An air piston drives tire studs through this part. It pushes with up to 1.5 kN over 74 mm, starts each stroke against a waiting stud at about 2 m/s, and is pulled back by springs with at most 108 N.

Datum: its front tip, x rearwards. A hardened nose guides it in an 8 mm hole, which at rest covers x = 0 to 10. The piston's seat is at x = 149. The piston is plastic, with an 8 mm hole 9.9 mm long and chamfered 0.5 mm in front, followed by a 1.6 mm washer and an M8 lock nut. The nut is tightened to 2 Nm, and somebody has to hold the rod meanwhile. Air must not leak through the piston's hole. Ahead of the piston the rod runs inside a spring with 17.2 mm of clear width.

The stud's body is 5 mm thick and ends in a carbide pin; the rod must keep it on the axis and not press on the pin. 1,000 a year.

I start from 12.7 mm hexagon bar in 42CrMo4. A 7 mm length of the hexagon stays on as the piston's shoulder, and it also gives a spanner its hold. It is 14.7 mm over the corners and fits inside the spring. On the plastic it bears with 1,473 N / 76 mm² = 19 MPa.

The front is 7.85 mm thick, induction hardened and ground for the 8 mm guide. Over the 138 mm between guide and piston it would buckle at about 20 kN, so 1.5 kN is safe. A short 8.3 mm neck before the hexagon lets the grinding wheel run out.

The tip has a cone from 6.4 down to 3 mm, which centres the 5 mm body, and a 3 mm hole behind it that clears the pin.

Behind the hexagon a plain 7.97 mm shank carries the piston. An O-ring groove in it, 5.6 mm at the bottom, seals the hole. The last 12.5 mm are M8 and stay soft.

CAD program (CadQuery, mm):

```python
"""Push rod."""

from math import cos, radians, tan
import cadquery as cq

EDGE = 0.5
POINT = 140
MID_X = 44
MID_L = 76
HOUSING_X = MID_X + MID_L
BORE_L = 102.5
PISTON_L = 12.5
PISTON_DISH = 1
PISTON_X = HOUSING_X + BORE_L - PISTON_L
DISH_X = PISTON_X + PISTON_DISH
ROD_X, ROD_L, ROD_D, ROD_EDGE = 62, 170.5, 7.85, 0.3  # ROD_X is the tip's place in the gun at rest
CUP_MOUTH, CUP_D, CUP_L = 6.4, 3, 3  # the cone centres the stud's body, and the hole clears its carbide pin
HEX_AF, HEX_L, HEX_END = 12.7, 7, DISH_X - ROD_X  # the piston's shoulder and the spanner's hold, in one piece with the rod
ROD_NECK_D, ROD_NECK_R, ROD_NECK_X = 8.3, 1, HEX_END - HEX_L - 3  # the grinding wheel's run-out
SHANK_D = 7.97
ROD_THREAD = 8
ROD_THREAD_L = 12.5
ROD_RING_X = HEX_END + 4.5
ROD_GROOVE_D = 5.6
ROD_GROOVE_W = 2


def slope(angle):
    return tan(radians(angle))


def stepped(start, *steps):
    """A shaft along x that runs from start in steps of (diameter, end)."""
    corners = [(start, 0)]
    for d, end in steps:
        corners += [(corners[-1][0], d / 2), (end, d / 2)]
    corners.append((steps[-1][1], 0))
    return cq.Workplane("XY").polyline(corners).close().revolve(360, (0, 0, 0), (1, 0, 0))


rod = stepped(
    0,
    (ROD_D, ROD_NECK_X),
    (ROD_NECK_D, HEX_END),
    (SHANK_D, ROD_L - ROD_THREAD_L),
    (ROD_THREAD, ROD_L),
)
hexagon = (
    cq.Workplane("YZ", origin=(HEX_END - HEX_L, 0, 0))
    .polygon(6, HEX_AF / cos(radians(30)))
    .extrude(HEX_L)
)
rod = (
    rod.union(hexagon)
    .edges(cq.selectors.NearestToPointSelector((HEX_END - HEX_L, 0, 0)))
    .fillet(ROD_NECK_R)
)
rod = rod.faces("<X").edges().chamfer(ROD_EDGE)
rod = rod.faces(">X").edges().chamfer(2 * EDGE)

# the cup: a conical mouth, then a hole that ends in the drill's point
cup = (
    cq.Workplane("XY")
    .polyline([
        (0, 0),
        (0, CUP_MOUTH / 2),
        ((CUP_MOUTH - CUP_D) / 2, CUP_D / 2),
        (CUP_L, CUP_D / 2),
        (CUP_L + CUP_D / 2 / slope(POINT / 2), 0),
    ])
    .close()
    .revolve(360, (0, 0, 0), (1, 0, 0))
)
groove = (
    cq.Workplane("YZ", origin=(ROD_RING_X - ROD_GROOVE_W / 2, 0, 0))
    .circle(ROD_GROOVE_D)
    .circle(ROD_GROOVE_D / 2)
    .extrude(ROD_GROOVE_W)
)

result = rod.cut(cup).cut(groove)
```
